Design the hollow shaft that carries a robot's forearm and turns it ±190°. Datum: the forearm's joint face; distances run back from it.

- Forearm: flange 172 mm, recess 96 × 5 mm, eight M8 screws on 150 mm from 22.5°, 6 mm dowel 60 mm out at 45°.
- Shaft seal 110 × 130 × 12 at 17–29.
- Angular-contact bearings 85 × 120 × 18 at 30–48 and 97–115, then an M85×2 locknut to 134.
- Gear ring seating at 134: spigot 67 × 3, twelve M4 on 75 mm.
- Inside: floating bearing 35 × 47 × 7 at 123–130; seal 27 × 37 × 7 at 113–120.

The fixed housing ends 15 mm behind the datum. Its eight M8 screws, on 167 mm from 0°, must be tightened with the shaft already in place. A 6 mm gauge hole in the housing's rim, at −78°, marks the axis's zero. Four leads pass through the middle. Moment 650 N m static, torque 137 N m peak. 300 a year.

A 172 mm flange on an 85 mm hollow shaft would turn most of a steel bar into chips. I cast it in ductile iron round a core, flange up, and turn it all over.

Between the bearings it is 85 mm outside and 68 mm inside. 650,000 N mm on 35,600 mm³ is 18 MPa, so there is ample room for shocks.

The front bearing is pressed on a journal 0.01 mm over size. The rear one slides on a land 0.02 mm under, so the locknut can set the preload. The floating bearing gets 0.02 mm of play and 0.3 mm behind it.

The flange is 12 mm thick and threaded right through for the forearm's M8 screws. Eight 17 mm notches in its rim stand over the housing's screws. The driver goes through them, so housing, bearings and shaft can be set on the bench and fitted as one unit. A 6 mm hole in the rim takes a setting gauge at the axis's zero.

The part in build123d (millimetres):

```python
"""Roll shaft. Its axis is z, pointing to the forearm; the forearm's joint face, the brief's datum, is z = 320."""

import math
from typing import NamedTuple
from build123d import *

PLAY = 0.04
K5 = 0.01
SLIP = 0.02
END_FLOAT = 0.3
WASHER = (15, 1.6)  # hardened and captive, under the M8 heads of the forearm's three joints
FOREARM_DOWEL = (6, 16)
ZERO_HOLE = (6, 6)  # a reamed hole in the link on each side of an axis: at the axis's zero, the setting gauge's two pins enter them
LEAD, RAMP = 0.5, 1.5  # lead-in of bores and spigots, and from a sliding land up to a journal
PITCH = {3: 0.5, 4: 0.7, 5: 0.8, 6: 1, 8: 1.25, 10: 1.5, 12: 1.75, 16: 2}
TAP_DRILL = {3: 2.5, 4: 3.3, 5: 4.2, 6: 5, 8: 6.8, 10: 8.5, 12: 10.2, 16: 14}


class Bolts(NamedTuple):
    """A set of screws: thread, length, the thickness that they clamp, and their places on the face."""

    m: int
    length: int
    grip: float
    places: tuple

    @property
    def thread(self):
        return math.ceil(self.length - self.grip + 1.5 * PITCH[self.m])

    @property
    def drilled(self):
        return self.thread + math.ceil(2 * PITCH[self.m])

    @property
    def dowel(self):
        """The place of a dowel on the screws' circle, midway between the first two."""
        (x, y), (u, v) = self.places[:2]
        return polar(math.hypot(x, y), math.degrees(math.atan2(y + v, x + u)))


def polar(r, angle):
    return r * math.cos(math.radians(angle)), r * math.sin(math.radians(angle))


def ring(pcd, count, start=0):
    return tuple(polar(pcd / 2, start + 360 * k / count) for k in range(count))


def facing(way, at, x=0, y=0):
    """The plane square to an axis at that coordinate, looking along `way`, with its origin at x, y of the other two axes."""
    sign = 1 if way[0] == "+" else -1
    if way[1] == "X":
        return Plane((at, x, y), (0, 0, 1), (sign, 0, 0))
    if way[1] == "Y":
        return Plane((x, at, y), (1, 0, 0), (0, sign, 0))
    return Plane((x, y, at), (1, 0, 0), (0, 0, sign))


HAT_L = 32
SPLINE_W = 10
SPLINE_SPIGOT = 67
SPLINE_SPIGOT_H = 3
WAVE_BEARINGS_Z = (-15, 36)
SPLINE_BOLTS = Bolts(4, 20, SPLINE_W, ring(75, 12))
ROLL_BEARING = (85, 120, 18)
WAVE_BEARING = (35, 47, 7)
ROLL_SEAL = (110, 130, 12)
LINER_SEAL = (27, 37, 7)
ROLL_FLANGE_T = 16
ROLL_BOLTS = Bolts(8, 35, ROLL_FLANGE_T + WASHER[1], ring(167, 8))
SHAFT_NOTCH = 17  # in the shaft's flange, over each of these screws: the housing comes to the elbow with its shaft and bearings set
ROLL_BEARINGS_X, ROLL_ZERO_ANGLE = (205, 272), -78
HAT_SEAT = 154
ROLL_SHAFT_BORE = 68
TUBE_BACK, SHAFT_FLANGE_T, FLARE_D, FLARE_T, FLARE_PILOT, PILOT_H = 320, 12, 172, 14, 96, 4
FLARE_BOLTS = Bolts(8, 25, FLARE_T + WASHER[1], ring(150, 8, 22.5))
FLARE_DOWEL = polar(60, 45)
CENTRE = ((0, 0),)


def holes(plane, section, places):
    """Cuts holes of that half section, (radius, height) from the mouth down, into the face `plane` of the piece being built."""
    tool = Solid.revolve(Face(Wire.make_polygon([(r, 0, z) for r, z in [(0, section[0][1]), *section, (0, section[-1][1])]])), 360, Axis.Z)
    with Locations(plane), Locations(*places):
        add(tool, mode=Mode.SUBTRACT)


def bored(plane, d, depth, places=CENTRE, above=0, lead=0):
    """Flat-bottomed holes; `above` clears what stands over the face, `lead` chamfers the mouth."""
    holes(plane, [(d / 2 + lead, 0), (d / 2, -lead), (d / 2, -depth)] if lead else [(d / 2, above), (d / 2, -depth)], places)


def drilled(plane, d, depth, places=CENTRE, above=0):
    """Holes that end in the drill's point."""
    holes(plane, [(d / 2, above), (d / 2, -depth), (0.05, -depth - 0.3 * d)], places)


def dowel_depth(dowel):
    return dowel[1] / 2 + 1


def dowel_hole(plane, dowel, place):
    bored(plane, dowel[0], dowel_depth(dowel), [place])


def zero_hole(plane):
    drilled(plane, *ZERO_HOLE, above=3)


def radial(plane, r, angle, z):
    """The plane that touches a round face about the normal of `plane`, at that radius, angle and height."""
    return Plane(plane.location * Rot(0, 0, angle) * facing("+X", r, 0, z).location)


def tapped(plane, bolts):
    """Blind tapped holes for a set of screws."""
    r, core = bolts.m / 2, TAP_DRILL[bolts.m] / 2
    holes(plane, [(r, 0), (r, -bolts.thread), (core, -bolts.thread), (core, -bolts.drilled)], bolts.places)


def outline(points, radius=0):
    """A polygon with rounded corners: one radius, or one for each corner."""
    radii = radius if isinstance(radius, (list, tuple)) else [radius] * len(points)
    face = Face(Wire.make_polygon(points))
    for point, r in zip(points, radii):
        if r:
            face = face.fillet_2d(r, [face.vertices().sort_by_distance(Vector(*point))[0]])
    return face if face.normal_at().Z > 0 else -face


def turned(points, radius=0, plane=Plane.XY, mode=Mode.ADD):
    """Revolves a half section of (radius, height) about the normal of `plane`."""
    revolve(plane.location * (Plane.XZ * outline(points, radius)), Axis(plane.origin, plane.z_dir), mode=mode)


def steps(*lands, inside=False):
    """A run of (diameter, from, to) as a half section; a fourth and fifth number chamfer that land's two ends."""
    points = []
    for d, low, high, *ends in lands:
        r, way = d / 2, 1 if inside else -1
        first, last = (*ends, 0, 0)[:2]
        points += [(r + way * first, low), (r, low + first)] if first else [(r, low)]
        points += [(r, high - last), (r + way * last, high)] if last else [(r, high)]
    return points


def half_section(outside, inside=None):
    """Closes an outer and an inner run, both rising, into one outline."""
    return outside + (inside[::-1] if inside else [(0, outside[-1][1]), (0, outside[0][1])])


def round_body(outside, inside=None):
    turned(half_section(steps(*outside), steps(*inside, inside=True) if inside else None))


REAR_BEARING_END, FRONT_BEARING_END = (x + ROLL_BEARING[2] for x in ROLL_BEARINGS_X)
ROLL_SHAFT_ZERO = radial(Plane.XY, FLARE_D / 2, ROLL_ZERO_ANGLE, TUBE_BACK - SHAFT_FLANGE_T / 2)
WHEEL_BEARING_X, WAVE_BEARING_X = (HAT_SEAT + z for z in WAVE_BEARINGS_Z)
SHAFT_BACK, SHAFT_WEB, SHAFT_FLANGE_X = HAT_SEAT + HAT_L, WAVE_BEARING_X + WAVE_BEARING[2] + 3 + LINER_SEAL[2], TUBE_BACK - SHAFT_FLANGE_T
SPIGOT_FLOOR, WAVE_FLOOR = SHAFT_BACK + SPLINE_SPIGOT_H + LEAD, WAVE_BEARING_X + WAVE_BEARING[2] + END_FLOAT
NUT_THREAD_END = ROLL_BEARINGS_X[0] - 2
ROLL_SHAFT = ([(ROLL_BEARING[0], SHAFT_BACK, NUT_THREAD_END, 1.5), (ROLL_BEARING[0] - 3, NUT_THREAD_END, NUT_THREAD_END + 4), (ROLL_BEARING[0] - SLIP, NUT_THREAD_END + 4, ROLL_BEARINGS_X[1] - RAMP),
               (ROLL_BEARING[0] + K5, ROLL_BEARINGS_X[1], FRONT_BEARING_END), (ROLL_BEARING[0] + 11, FRONT_BEARING_END, FRONT_BEARING_END + 1), (ROLL_SEAL[0], FRONT_BEARING_END + 1, SHAFT_FLANGE_X, 1),
               (FLARE_D, SHAFT_FLANGE_X, TUBE_BACK, 1, 1), (FLARE_PILOT - PLAY, TUBE_BACK, TUBE_BACK + PILOT_H, 0, LEAD)],
              [(SPLINE_SPIGOT, SHAFT_BACK, SPIGOT_FLOOR, 0.3), (WAVE_BEARING[1] + SLIP, SPIGOT_FLOOR, WAVE_FLOOR, LEAD), (WAVE_BEARING[1] - 4, WAVE_FLOOR, WAVE_FLOOR + 1),
               (LINER_SEAL[1], WAVE_FLOOR + 1, SHAFT_WEB, LEAD), (ROLL_SHAFT_BORE, SHAFT_WEB, TUBE_BACK + PILOT_H, 0, 1)])

with BuildPart() as shaft:
    round_body(*ROLL_SHAFT)
    tapped(facing("-Z", SHAFT_BACK), SPLINE_BOLTS)
    bored(facing("+Z", TUBE_BACK), FLARE_BOLTS.m, SHAFT_FLANGE_T, FLARE_BOLTS.places)
    bored(facing("+Z", TUBE_BACK), SHAFT_NOTCH, SHAFT_FLANGE_T, ROLL_BOLTS.places)
    dowel_hole(facing("+Z", TUBE_BACK), FOREARM_DOWEL, FLARE_DOWEL)
    zero_hole(ROLL_SHAFT_ZERO)

result = shaft.part
```
